Eight M6 x 16 screws hold a thin-walled steel gear cup to its output ring. This part spreads the load of their heads over the cup's boss. Take z = 0 at the boss's inner face, with the heads below.

The boss is 3.5 mm thick and 41 mm across. Outside that diameter the same face runs on as a thin diaphragm that flexes all the time and must not be pinched. The boss has a seat 19 mm across and 2.2 mm deep for centring. The screws stand on a 30 mm circle; their heads are 10 mm wide and 6 mm high. Each pulls about 15 kN and needs 9 mm of thread beyond the boss.

Four 3 mm dowels on a 26 mm circle, each midway between two screws, are pressed down through the boss until they meet this part at z = 0. Keep a 16 mm passage open in the middle. Rotating parts start at z = -10.3. The inside is greased. 3,000 a year.

This is a plain washer for eight screws, turned from C45 bar, parted off and drilled.

It is 40 mm across, which carries the 10 mm heads on their 30 mm circle and stays inside the 41 mm boss. The edge toward the cup has a 0.8 mm radius, so that contact ends at 38.4 mm and the flexing diaphragm never meets a corner.

At 3 mm thick it leaves the screws 16 - 3 - 3.5 = 9.5 mm of thread. The heads end at z = -9, 1.3 mm short of the rotating parts.

A spigot, 18.9 mm across and 2 mm high, drops into the seat without reaching its floor. It only locates the ring, so 0.1 mm of play does no harm. The bore is 16 mm. Between the 6.4 mm screw holes the face stays flat, and there it stops the dowels.

The screw holes have a 0.4 mm chamfer on the head side, which opens them to 7.2 mm there. The fillet under an M6 head can be 6.8 mm across, 0.4 mm more than the hole, so on a sharp edge a head can ride and lose pull as it beds in. A screw can also stand 0.2 mm off its hole's centre. The fillet then reaches 3.4 + 0.2 = 3.6 mm from that centre, just as far as the chamfer.

The model, in build123d:

```python
"""Clamp ring."""

from build123d import *

BREAK = 0.3  # broken edge
CUP_SCREW_PCD, CUP_SCREWS = 30, 8
CUP_SCREW_HOLE = 6.4
CUP_SCREW_CHAMFER = 0.4  # on the head side, clear of the fillet under the head even if the screw stands off centre
CENTRE_BORE = 16
CLAMP_SEAT_D = 19
CLAMP_D, CLAMP_T, CLAMP_EDGE_R = 40, 3, 0.8
CLAMP_SPIGOT_D, CLAMP_SPIGOT_H = CLAMP_SEAT_D - 0.1, 2  # it locates only the clamp ring itself


def half_section(*corners):
    """Half section of a round piece through (diameter, z) corners; a third number chamfers that corner, or rounds it if negative."""
    with BuildSketch(Plane.XZ) as section:
        with BuildLine():
            Polyline(*[(c[0] / 2, c[1]) for c in corners], close=True)
        make_face()
        for d, z, size in sorted((c for c in corners if len(c) > 2), key=lambda c: -c[2]):
            corner = section.vertices().sort_by_distance((d / 2, z, 0))[0]
            chamfer(corner, size) if size > 0 else fillet(corner, -size)
    return section.sketch


with BuildPart() as ring:
    revolve(half_section(
        (CENTRE_BORE, -CLAMP_T, BREAK), (CLAMP_D, -CLAMP_T, BREAK), (CLAMP_D, 0, -CLAMP_EDGE_R), (CLAMP_SPIGOT_D, 0),
        (CLAMP_SPIGOT_D, CLAMP_SPIGOT_H, BREAK), (CENTRE_BORE, CLAMP_SPIGOT_H, BREAK)), Axis.Z)
    with PolarLocations(CUP_SCREW_PCD / 2, CUP_SCREWS):
        Hole(CUP_SCREW_HOLE / 2)
    chamfer([e for e in ring.edges().group_by(Axis.Z)[0].filter_by(GeomType.CIRCLE) if abs(e.radius - CUP_SCREW_HOLE / 2) < 0.01], CUP_SCREW_CHAMFER)

result = ring.part
```
